A lift deck in a palletizing machine carries stacks of corrugated board on driven rollers. This part is the roller's shell.
- Bought end pieces with bearings are pressed into both ends, 25 mm deep at one and 30 mm at the other. Their shoulders stand 1,582 mm apart. They are sold for the usual tube walls.
- The shell's top must lie 30 mm above the axle's centre.
- Usual load: 1.43 kN, spread over the middle 1,200 mm.
- Worst load: 2.7 kN over the same width, when a stack overhangs the last roller. Keep a factor of 1.5 against yield, and sag no more than 8 mm.
- It turns at 85 rpm in a dry, dusty hall, against bare board.
- 630 are needed a year.

The end pieces and the rolling height fix the length at 1,582 mm and the diameter at 60 mm, so the wall is the real choice.

The worst load bends the tube with 2.7 kN x (1.582/4 - 1.2/8) = 663 N m. A 1.5 mm wall would see 169 MPa, only 1.4 times below the 235 MPa yield of S235. A 2 mm wall sees 130 MPa, a factor of 1.8, and sags 5.3 mm. So I take 60 x 2 mm.

The tube is sawn square from stock and galvanised, so that no paint rubs off on the board. It needs no holes or grooves, because the end pieces hold by their press fit.

CAD program (OpenSCAD, mm):

```openscad
// Deck roller tube.

$fn = 192;

ROLLER_D = 60;
DECK_WALL = 2;
ROLLER_TUBE_Y = [-817, 765];
eps = 0.01;

function size(span) = span[1] - span[0];

// Cylinder along y, centred on the origin.
module rod(d, length) {
    rotate([90, 0, 0])
        cylinder(d = d, h = length, center = true);
}

wall = DECK_WALL;

difference() {
    rod(ROLLER_D, size(ROLLER_TUBE_Y));
    rod(ROLLER_D - 2 * wall, size(ROLLER_TUBE_Y) + 2 * eps);
}
```
